This part closes the rear of a small motor's frame and carries the rotor's rear ball bearing (8 × 22 × 7 mm, front face at 3 mm) and a brake magnet. From the motor's axis and the frame's end face, rearward positive, it meets: a 70.3 mm frame bore with four M4 threads at ±19.5, ±33 mm; the magnet, 18 mm bore and 61 mm outside as far as 26.5 mm, seated at 14 mm with three M3 bolts on a 14.2 mm radius at 90°, 210° and 330°; a bearing clamp plate, 41 mm over its 8 mm wide ears, with M3 threads at ±16 mm; and a cover of 78.8 mm inside width, its rim at 10 mm, with radial M4 screws at 16 mm, 222° and 318°. The winding's cap needs 32.6 mm radius up to −0.5 mm and the protector 32 mm up to 2.5 mm, leads rise at 90°, and a sleeved brake cable, 5 mm, passes at (29.5, 28.5); loads are 100 N along the axis and 0.5 N m at about 85 °C, for 6,000 a year.

Bearing, magnet and frame must share one axis, so one piece holds all three seats. I die-cast it in A380 and mill the seats from both sides; 6,000 a year carries the die.

A 70.26 mm spigot, 3 mm long, centres it in the 70.3 mm bore. The bearing's 22 mm seat ends at 10 mm, where the floor takes the 100 N. An 18 mm relief behind it keeps the floor off the inner ring. A slot 8.4 mm wide takes the clamp plate's ears. Its floor is at 3.15 mm, behind the ring's face at 3 mm, so the plate bears on the ring first.

The web is only 2.5 mm thick. Metal stands where threads need it: lobes round the M3 bolts, and two 10 mm wide lugs for the cover's screws. A 17.85 mm pilot centres the magnet. The spigot has an 11 mm notch for the leads, and the cable's hole is 4.8 mm, to grip its sleeve.

CAD program (CadQuery, mm):

```python
"""End shield."""

import math
import cadquery as cq


def tan(degrees):
    return math.tan(math.radians(degrees))


def polar(radius, degrees):
    return radius * math.cos(math.radians(degrees)), radius * math.sin(math.radians(degrees))


FLANGE = 76
BODY_D = 75
RIB_W, RIB_EDGE_R, RIB_ROOT_R = 48, 1.5, 3  # the flat ribs on top and underneath
BLEND_L, BLEND_H = 5.5, 3  # where the round body meets a flange
SEAM_X = 119
RIM_X = 129
DRAFT = 1.5
CORE_DRAFT = 3
COVER = 82
COVER_WALL = 1.6
COVER_R = 3.5
COVER_TOP_W, COVER_SHOULDER, COVER_STEP, COVER_FOOT_W = 49, 27, 23, 52
COVER_SCREW_X, COVER_SCREW_ANGLES = 135, (222, 318)  # one on each side
PAD_R = 42
CORNER_HOLE_D, CORNER_HOLE_AT = 5, (-29.5, 28.5)  # open, in the upper left corner seen from the rear
BRAKE_LEAD_AT = (-CORNER_HOLE_AT[0], CORNER_HOLE_AT[1])  # its fellow in the upper right corner passes the brake's cable
LEAD_IN = 0.3
ROTOR_BEARING = (8, 22, 7)
REAR_BEARING_X = 122
EAR_W = 8
EAR_R = 20.5
PLATE_SCREW_R = 16
ENTRY_D = 70.3
SLIP, PILOT_PLAY, ROOT_R = 0.04, 0.15, 0.6
LOBE_R = 3.7
HUB_R = 14
SHIELD_SCREWS = [(x * 19.5, y * 33) for x in (1, -1) for y in (1, -1)]
SPIGOT_L, SHIELD_ROOM_R, SHIELD_WEB, SHIELD_HUB_X, SHIELD_GAP, NOTCH_W = 3, 33, 2.5, 119.5, 0.3, 11
SHIELD_PAD_R, SHIELD_HOLE_D, RELIEF_D, RELIEF_DEPTH, SPIGOT_EDGE = 19, 11, 18, 0.8, 0.5
LUG_R, LUG_W, LUG_L = 31, 10, 11
CLEAR_M3, CLEAR_M4, COUNTERBORE_M3 = 3.4, 4.5, 6.2
PITCH = {3: 0.5, 4: 0.7, 5: 0.8}
YOKE_X = 133
YOKE_BORE = 18
YOKE_PILOT = 2
POLE_CIRCLE_R = 14.2
YOKE_BOLTS = [polar(POLE_CIRCLE_R, 90 + 120 * k) for k in range(3)]
YOKE_TAP_DEPTH = 7
SLEEVE_HOLE = 4.8


def turned(points):
    """A turned piece, from (radius, z) corners."""
    return cq.Workplane("XZ").polyline(points).close().revolve(360, (0, 0, 0), (0, 1, 0))


def bore(d, mouth, floor, edge=LEAD_IN):
    """A bore with its lead-in, from z = mouth to z = floor."""
    way = math.copysign(edge, floor - mouth)
    return turned([(0, mouth), (d / 2 + edge, mouth), (d / 2, mouth + way), (d / 2, floor), (0, floor)])


def cylinder(d, bottom, top):
    return cq.Workplane(origin=(0, 0, bottom)).circle(d / 2).extrude(top - bottom)


def post(radius, root, top, draft=CORE_DRAFT):
    """A cast or moulded boss of that radius at its top, which widens toward its root."""
    return turned([(0, root), (radius + abs(top - root) * tan(draft), root), (radius, top), (0, top)])


def rounded(face, radius, corner):
    """The face with those of its corners rounded."""
    return face.fillet2D(radius, [v for v in face.Vertices() if corner(v)])


def loft(lower, upper):
    return cq.Workplane(obj=cq.Solid.makeLoft([lower.outerWire(), upper.outerWire()], True))


def body_outline(z=0.0, inset=0.0):
    """The round body with its two flat ribs."""
    r, high, wide = BODY_D / 2 - inset, FLANGE / 2 - inset, RIB_W / 2 - inset
    waist = wide + high * tan(DRAFT)
    # where a rib's drafted side leaves the circle
    x, y = polar(r, DRAFT + math.degrees(math.acos(waist * math.cos(math.radians(DRAFT)) / r)))
    wire = (
        cq.Workplane(origin=(0, 0, z))
        .moveTo(x, -y)
        .threePointArc((r, 0), (x, y))
        .lineTo(wide, high)
        .lineTo(-wide, high)
        .lineTo(-x, y)
        .threePointArc((-r, 0), (-x, -y))
        .lineTo(-wide, -high)
        .lineTo(wide, -high)
        .close()
        .val()
    )
    outline = cq.Face.makeFromWires(wire)
    outline = rounded(outline, RIB_EDGE_R, lambda v: abs(v.Y) > high - 0.1)
    return rounded(outline, RIB_ROOT_R, lambda v: wide < abs(v.Y) < high - 2 * RIB_EDGE_R)


def blend_ring(z):
    """The hollow between the body and the face at z of the flange above it."""
    r = BODY_D / 2 - 0.2
    arc_r = (BLEND_L**2 + BLEND_H**2) / (2 * BLEND_H)
    across, along = polar(arc_r, math.degrees(math.asin(BLEND_L / arc_r)) / 2)
    return (
        cq.Workplane("XZ")
        .moveTo(r, z - BLEND_L)
        .threePointArc((r + arc_r - across, z - BLEND_L + along), (r + BLEND_H, z))
        .lineTo(r - 1, z)
        .lineTo(r - 1, z - BLEND_L)
        .close()
        .revolve(360, (0, 0, 0), (0, 1, 0))
    )


def cover_outline(z, inset, outer_r=COVER_R, inner_r=1.5):
    """Chamfered above; below it steps in to the body's circle and follows the lower rib."""
    half, step, foot = COVER / 2 - inset, inset - COVER_STEP, COVER_FOOT_W / 2 - inset
    top, shoulder = COVER_TOP_W / 2 - inset * tan(20), COVER_SHOULDER - inset * tan(25)
    upper, lower = (math.sqrt(half**2 - step**2), step), (foot, -math.sqrt(half**2 - foot**2))
    middle = polar(half, math.degrees(math.atan2(upper[1], upper[0]) + math.atan2(lower[1], lower[0])) / 2)
    left = lambda p: (-p[0], p[1])
    wire = (
        cq.Workplane(origin=(0, 0, z))
        .moveTo(*left(lower))
        .threePointArc(left(middle), left(upper))
        .lineTo(-half, step)
        .lineTo(-half, shoulder)
        .lineTo(-top, half)
        .lineTo(top, half)
        .lineTo(half, shoulder)
        .lineTo(half, step)
        .lineTo(*upper)
        .threePointArc(middle, lower)
        .lineTo(foot, -half)
        .lineTo(-foot, -half)
        .close()
        .val()
    )
    outline = cq.Face.makeFromWires(wire)
    outline = rounded(outline, outer_r, lambda v: math.hypot(v.X, v.Y) > half + 1)
    return rounded(outline, inner_r, lambda v: abs(math.hypot(v.X, v.Y) - half) < 1e-4)


def cover_screw_hole(angle, z):
    """Square to the cover's drafted pad at z."""
    across, along = polar(1, DRAFT)
    seat = cq.Plane((PAD_R - (COVER_SCREW_X - RIM_X) * tan(DRAFT), 0, z), (0, 1, 0), (across, 0, along))
    return cq.Workplane(seat).circle(4 / 2).extrude(-(PAD_R - LUG_R + 1)).rotate((0, 0, 0), (0, 0, 1), angle)


SHIELD_L, SHIELD_BACK, SHIELD_PAD = RIM_X - SEAM_X, RIM_X - SEAM_X + SHIELD_WEB, YOKE_X - SEAM_X
SHIELD_SEAT = REAR_BEARING_X + ROTOR_BEARING[2] - SEAM_X
EAR_FLOOR = REAR_BEARING_X - SEAM_X + 0.15  # the plate bears on the ring, even on the narrowest
PLATE_SCREWS, PLATE_SCREW_SEAT = [(PLATE_SCREW_R, 0), (-PLATE_SCREW_R, 0)], SHIELD_PAD - 3.8


def shield_body():
    """The end shield before its seats are cut."""
    inset, hub = COVER_WALL + SHIELD_GAP, SHIELD_HUB_X - SEAM_X
    spigot_d, pilot_d = ENTRY_D - SLIP, YOKE_BORE - PILOT_PLAY
    flange = lambda z: cover_outline(z, inset + abs(z - SHIELD_L) * tan(DRAFT), COVER_R - 1, 2.5)

    blend = blend_ring(SHIELD_L).intersect(loft(flange(SHIELD_L - BLEND_L - 1), flange(SHIELD_L)))
    lug = (
        cq.Workplane(origin=(LUG_R + 6, 0, SHIELD_L))
        .placeSketch(cq.Sketch().rect(12, LUG_W).vertices().fillet(1.5))
        .extrude(LUG_L, taper=2)
        .intersect(post(COVER / 2 - COVER_WALL - 0.03 - LUG_L * tan(DRAFT), SHIELD_L, SHIELD_L + LUG_L, DRAFT))
    )

    shield = (
        loft(body_outline(0, SHIELD_L * tan(DRAFT)), body_outline(SHIELD_L))
        .union(loft(flange(SHIELD_L), flange(SHIELD_BACK)))
        .union(blend)
    )
    for angle in COVER_SCREW_ANGLES:
        shield = shield.union(lug.rotate((0, 0, 0), (0, 0, 1), angle))
    for (x, y), radius in (((0, 0), SHIELD_PAD_R), *((at, LOBE_R + 0.8) for at in PLATE_SCREWS)):
        shield = shield.union(post(radius, SHIELD_BACK - 1, SHIELD_PAD).translate((x, y, 0)))
    shield = shield.union(cylinder(pilot_d, SHIELD_PAD, SHIELD_PAD + YOKE_PILOT))
    shield = shield.union(cylinder(spigot_d, -SPIGOT_L, 1).faces("<Z").edges().chamfer(SPIGOT_EDGE))
    shield = shield.cut(
        turned([(0, -SPIGOT_L), (SHIELD_ROOM_R, -SPIGOT_L), (SHIELD_ROOM_R - 0.6, SHIELD_L - 1), (SHIELD_ROOM_R - 1.6, SHIELD_L), (0, SHIELD_L)])
    )

    # the leads rise through a notch in the spigot
    flare = 2 * SPIGOT_L * tan(CORE_DRAFT)
    shield = shield.cut(
        cq.Workplane(origin=(0, SHIELD_ROOM_R, -SPIGOT_L))
        .rect(NOTCH_W + flare, 8 + flare)
        .extrude(SPIGOT_L, taper=CORE_DRAFT)
    )

    # bearing hub, with lobes for the brake's bolts and the bearing plate's ears
    shield = shield.union(post(HUB_R, SHIELD_L + 1, hub))
    for x, y in YOKE_BOLTS:
        shield = shield.union(post(LOBE_R, SHIELD_L + 1, hub).translate((x, y, 0)))
    for x, y in PLATE_SCREWS:
        shield = shield.union(post(LOBE_R + 0.3, SHIELD_L + 1, EAR_FLOOR).translate((x, y, 0)))
    reach = SHIELD_ROOM_R - 5
    hub_root = cq.selectors.BoxSelector((-reach, -reach, SHIELD_L - 0.1), (reach, reach, SHIELD_L + 0.1), boundingbox=True)
    return shield.edges(hub_root).fillet(ROOT_R)


shield = (
    shield_body()
    .cut(bore(ROTOR_BEARING[1], SHIELD_HUB_X - SEAM_X, SHIELD_SEAT))
    .cut(cylinder(RELIEF_D, 0, SHIELD_SEAT + RELIEF_DEPTH))
    .cut(cylinder(SHIELD_HOLE_D, 0, SHIELD_PAD + YOKE_PILOT))
    .cut(cq.Workplane().box(2 * EAR_R + 4, EAR_W + 0.4, EAR_FLOOR, centered=(True, True, False)))
)
shield = (
    shield.copyWorkplane(cq.Workplane(origin=(0, 0, SHIELD_PAD)))
    .pushPoints(PLATE_SCREWS)
    .cboreHole(CLEAR_M3, COUNTERBORE_M3, SHIELD_PAD - PLATE_SCREW_SEAT, SHIELD_PAD)
    .pushPoints(YOKE_BOLTS)
    .hole(3, YOKE_TAP_DEPTH)
    .pushPoints(YOKE_BOLTS)
    .hole(3 - PITCH[3], YOKE_TAP_DEPTH + 2 * PITCH[3])
)
shield = (
    shield.copyWorkplane(cq.Workplane(origin=(0, 0, SHIELD_BACK)))
    .pushPoints(SHIELD_SCREWS)
    .hole(CLEAR_M4, SHIELD_BACK)
    .pushPoints([CORNER_HOLE_AT])
    .hole(CORNER_HOLE_D, SHIELD_BACK)
    .pushPoints([BRAKE_LEAD_AT])
    .hole(SLEEVE_HOLE, SHIELD_BACK)
)
for angle in COVER_SCREW_ANGLES:
    shield = shield.cut(cover_screw_hole(angle, COVER_SCREW_X - SEAM_X))

result = shield
```
